- The drum of a robot's hub motor: it joins the magnets inside to the tyre outside and ties two end covers together.
- Datum: wheel axis, middle of the tyre.
- Magnet ring: 125.95 mm outside, 24 mm long, centred, bonded in. The air gap to the stator is only 0.5 mm a side.
- Tyre: bore 140.05 mm, 45 mm wide, bonded on.
- Covers: one at each end, with a 125.96 mm spigot 2 mm long. Their flanges are 3.5 mm thick and end flush with the tyre's sides. Each has six 3.4 mm holes on a 133 mm circle, for M3 x 10 screws.
- Load: 12 N m peak torque; 313 N radially when the whole robot rests on two wheels.
- Indoor use, with daily wiping.
- 400 a year.

The 0.5 mm air gap sets the process. Magnets and both covers must share one axis, so the rim is a plain ring with a single 126 mm bore, turned inside and out in one chucking from 6061-T6 tube. A step for the magnets would break that bore, and the bond doesn't need one: 12 N m at 63 mm radius is 190 N over about 9,500 mm², or 0.02 MPa.

The outside is 140 mm, which leaves the tyre 0.05 mm for adhesive. The width is 45 - 2 x 3.5 = 38 mm.

The 7 mm wall takes six M3 threads in each face, with 2 mm of metal on both sides. They are 8 mm deep, and the screws reach 6.5 mm into them. Blind holes from both ends leave the middle of the ring solid. Chamfers of 0.5 mm lead in spigots, magnets and tyre.

The model, in build123d:

```python
"""Rim."""

import math
from build123d import *

PITCH = {3: 0.5, 4: 0.7, 5: 0.8, 6: 1, 10: 1, 12: 1, 16: 1.5, 22: 1, 36: 2, 60: 2}
LEAD_IN = 0.5
RIM_D, RIM_BORE, RIM_W, RIM_BOLT_D, RIM_THREAD = 140, 126, 38, 133, 8
X = Vector(1, 0, 0)
Z = Vector(0, 0, 1)


def polar(r, degrees):
    return r * math.cos(math.radians(degrees)), r * math.sin(math.radians(degrees))


def both(v):
    return -v, v


def circle_of(r, count, first=0):
    return [polar(r, first + 360 * k / count) for k in range(count)]


def at_z(z, spots=((0, 0),)):
    return [Vector(x, y, z) for x, y in spots]


def seat(point, normal=Z):
    """The place on a face: z along its normal, y as near upright as it can be."""
    across = Z.cross(Vector(normal))
    return Location(Plane(point, across if across.length > 1e-9 else X, normal))


def seats(points, normal=Z):
    return [seat(p, normal) for p in points]


def outline(points, plane=Plane.XY):
    """A face through corners (u, v), or (u, v, radius) where they are rounded."""
    face = Face(Wire.make_polygon([p[:2] for p in points]))
    for u, v, r in (p for p in points if len(p) == 3):
        face = face.fillet_2d(r, [face.vertices().sort_by_distance((u, v, 0))[0]])
    return plane * face


def turned(profile, mode=Mode.ADD):
    revolve(outline(profile, Plane.XZ), Axis.Z, mode=mode)


def holes(points, normal, d, depth):
    """Holes from a face with that normal."""
    with Locations(*seats(points, normal)):
        Cylinder(d / 2, depth, align=(Align.CENTER, Align.CENTER, Align.MAX), mode=Mode.SUBTRACT)


def tapped(points, normal, m, depth):
    """Blind threads, with the tap drill's run-out below them."""
    holes(points, normal, m, depth)
    holes(points, normal, m - PITCH[m], depth + 3 * PITCH[m])


rim_screws = circle_of(RIM_BOLT_D / 2, 6)
RIM_HALF = [(RIM_BORE / 2, RIM_W / 2 - LEAD_IN), (RIM_BORE / 2 + LEAD_IN, RIM_W / 2), (RIM_D / 2 - LEAD_IN, RIM_W / 2), (RIM_D / 2, RIM_W / 2 - LEAD_IN)]
RIM_PROFILE = RIM_HALF + [(r, -z) for r, z in RIM_HALF[::-1]]

with BuildPart() as rim:
    turned(RIM_PROFILE)
    for s in both(1):
        tapped(at_z(s * RIM_W / 2, rim_screws), Z * s, 3, RIM_THREAD)

result = rim.part
```
